Carrier for four line-sensor boards at the nose of a 470 g robot car. All sizes in mm from the axis of two M4 bolts, which run across the car 24 above the floor.

The bolts pass through two chassis ears whose inner faces are 86 apart. The carrier must tilt on them by up to 14 degrees to set the sensors' height.

The boards are 31.5 x 13.8, side by side at 14 pitch. Their undersides lie 3 below the axis, and they run from 4.3 to 35.8 ahead of it. Each has a 3.2 hole 11.6 ahead. Solder tails stick out up to 1 below, in rows 6, 19.3 and 21.9 ahead. Optical heads hang under the boards from 30 ahead onward and need a free view of the floor.

The car may hit a wall at 0.6 m/s. Weight here is welcome, as it holds the nose down. We need 1,000 a year and have no mould to spare.

With no mould available, filament printing suits a chunky piece like this. It is PLA, printed solid for strength in a knock and for weight at the nose. It stands on its flat underside and needs no supports.

- The plate is 5 mm thick and ends 27 mm ahead of the axis, 3 mm short of the optical heads. That edge alone doesn't shield the boards: they stand out 8.8 mm ahead of it, and would meet a wall first with only the cable ties to hold them back. So the plate has a horn at each side, from 31 to 43 mm off the car's middle and out to 38 mm ahead of the axis, which takes the knock 2.2 mm before the boards do when level, and at least 1.7 mm before boards and heads at any tilt. The horns pass 3.1 mm outside the boards, so the optical heads keep their view. Their outer corners are cut off by 6 mm.
- At each side a 4 mm lug with a 4.4 mm hole takes the bolt. A gusset runs from the lug along the plate. Loosening the two bolts lets the carrier tilt.
- The plate fills the 86 mm between the ears with no nominal play, so the first prints need a trial fit.
- Two cross grooves, 1.6 mm deep, make room for the solder tails, so the boards lie flat.
- Four 3.6 mm holes line up with those in the boards. A cable tie through each pair of holes holds two boards.

The part in build123d (millimetres):

```python
"""Sensor mount."""

import math
from build123d import *

DOWN = (Align.CENTER, Align.CENTER, Align.MAX)
SIDES = (-1, 1)  # left, right: the normal of Plane.XZ points to -y
SHEET = 1.5
CHASSIS_W = 89
EAR_X = 101
MOUNT_W, MOUNT_T, MOUNT_TOP, MOUNT_BACK, MOUNT_FRONT, MOUNT_CORNER = CHASSIS_W - 2 * SHEET, 5, -3, 3.5, 27, 6
MOUNT_HORN_W, MOUNT_HORN_FRONT = 12, 38  # a horn at each side meets a wall before the boards do
LUG_R, LUG_T, LUG_HOLE = 5, 4, 4.4
TAIL_GROOVES = [(6, 3), (20.6, 5.4)]  # x and width of the room for solder tails
TIE_HOLE = 3.2
LINE_X = 105.3
LINE_HOLE_X = 7.3
LINE_BOARDS = 4
LINE_YS = [(k - (LINE_BOARDS - 1) / 2) * 14 for k in range(LINE_BOARDS)]

bottom, half, toe = MOUNT_TOP - MOUNT_T, MOUNT_W / 2, MOUNT_FRONT - MOUNT_CORNER
touch = math.atan2(MOUNT_TOP, toe) + math.acos(LUG_R / math.hypot(toe, MOUNT_TOP))  # where the gusset leaves the lug's round
with BuildPart() as mount:
    with BuildSketch(Plane.XY.offset(bottom)):
        edge = [(MOUNT_BACK, -half), (MOUNT_HORN_FRONT - MOUNT_CORNER, -half), (MOUNT_HORN_FRONT, MOUNT_CORNER - half), (MOUNT_HORN_FRONT, MOUNT_HORN_W - half), (MOUNT_FRONT, MOUNT_HORN_W - half)]
        Polygon(*edge, *[(x, -y) for x, y in edge[::-1]], align=None)
    extrude(amount=MOUNT_T)
    for s in SIDES:
        with BuildSketch(Plane.XZ.offset(s * (half - LUG_T / 2))):
            Circle(LUG_R)
            Polygon((-LUG_R, 0), (-LUG_R, bottom), (toe, bottom), (toe, MOUNT_TOP), (LUG_R * math.cos(touch), LUG_R * math.sin(touch)), align=None)
            Circle(LUG_HOLE / 2, mode=Mode.SUBTRACT)
        extrude(amount=LUG_T / 2, both=True)
    for x, width in TAIL_GROOVES:
        with Locations((x, 0, MOUNT_TOP)):
            Box(width, LINE_YS[-1] - LINE_YS[0] + 11.5, 1.6, align=DOWN, mode=Mode.SUBTRACT)
    with Locations(*[(LINE_X + LINE_HOLE_X - EAR_X, y, MOUNT_TOP) for y in LINE_YS]):  # for the ties
        Hole(TIE_HOLE / 2 + 0.2)

result = mount.part
```
